- Catches solids from the dirty water that a scrubber sucks into its waste tank. Staff lift it out by hand and rinse it every day.
- Datum: the axis and top end of an upright inlet pipe, 32 mm outside, 28 bore; x rearward, z up. The basket has nothing else to stand on.
- It comes out through the tank's mouth, clear from x = −119 to 75 and y = −32 to 64.
- Water can rise to z = −22.
- The scrubber lays up to 0.2 litres of water a minute, and sucks it up again.
- The lid's underside is at z = 19.8. A baffle 2.2 thick hangs from it at x = 23, down to z = 0, from y = −17 to 49, and turns the spray downward.
- A float valve begins at x = 33.5.
- Dirty water with detergent. 2,000 a year.

The basket hangs on the pipe alone, so a socket grows from its floor. It covers the pipe's last 13 mm. Its bore narrows from 32.1 to 31.8 mm, so the upper 9 mm grips by friction. A lip stops it on the pipe's end and continues the 28 mm bore.

Polypropylene resists detergent, gives a little on the pipe and rinses clean. It is moulded with 2 mm walls and 1° of draft, about 0.6° on the socket.

The tray measures 102 × 78 × 30 mm. It ends 3.5 short of the float valve and passes the mouth with about 9 on each side. It takes in the baffle, so the spray that this turns down lands inside. The other three sides have no baffle, and there walls 26 mm high would leave 6.8 under the lid: solids too large for the 4 mm holes could be thrown over them into the tank. So the walls are 30 high and rise to z = 17. That leaves a slot of 2.8, which still gives the air about 970 mm² all round, against 616 in the pipe. The basket's floor is at z = −13, 9 above the highest water, so the catch drains instead of floating off.

The floor has 64 holes of 4 mm. Together they open 804 mm². Under 10 mm of water they pass about 13 litres a minute (0.6 × 804 mm² × 443 mm/s), against the 0.2 that the scrubber lays, so the basket still drains when most are blocked.

CAD program (CadQuery, mm):

```python
"""Debris basket, in the machine's coordinates: the inlet pipe's axis is at x = 368, y = -128, and its top end at z = 486."""

from math import dist, radians, tan
import cadquery as cq

DRAFT = 1
RIB_DRAFT = 0.6
HOSE = 32
WET_INLET = (368, -128)

PIPE_TOP = 486
BASKET_X = (296, 398)
BASKET_Y = (-151, -73)
BASKET_Z = (473, 503)  # the slot under the lid is narrower than the sieve's holes


def basket_outline(z, grow=0):
    (x0, x1), (y0, y1) = BASKET_X, BASKET_Y
    outline = cq.Sketch().rect(x1 - x0 + 2 * grow, y1 - y0 + 2 * grow).vertices().fillet(8 + grow)
    return outline.moved(cq.Location(cq.Vector((x0 + x1) / 2, (y0 + y1) / 2, z)))


def tapered(top, bottom, grow=0):
    """Drafted basket shape, which narrows downwards from the top."""
    narrow = grow - (top - bottom) * tan(radians(DRAFT))
    return cq.Workplane("XY").placeSketch(basket_outline(top, grow), basket_outline(bottom, narrow)).loft(ruled=True)


def turned(profile):
    """Revolves a profile of (radius, height) about the inlet pipe's axis."""
    return cq.Workplane("XZ", origin=(*WET_INLET, 0)).polyline(profile).close().revolve(360, (0, 0, 0), (0, 1, 0))


(low, high), r = BASKET_Z, HOSE / 2
sieve = [(x, y) for x in range(BASKET_X[0] + 11, BASKET_X[1] - 8, 8) for y in range(BASKET_Y[0] + 10, BASKET_Y[1] - 8, 8) if dist((x, y), WET_INLET) > r + 6]

socket_top = PIPE_TOP + 2
socket_r = r + 2 - (socket_top - low) * tan(radians(RIB_DRAFT))

result = (
    tapered(high, low)
    .cut(tapered(high, low + 2, grow=-2))
    .union(turned([(0, low), (r + 2, low), (socket_r, socket_top), (0, socket_top)]))  # socket, pushed over the inlet pipe
    .cut(turned([(0, low), (r + 0.05, low), (r - 0.1, PIPE_TOP), (r - 2, PIPE_TOP), (r - 2.1, high), (0, high)]))
    .cut(cq.Workplane("XY", origin=(0, 0, low)).pushPoints(sieve).circle(4 / 2).extrude(2))
)
```
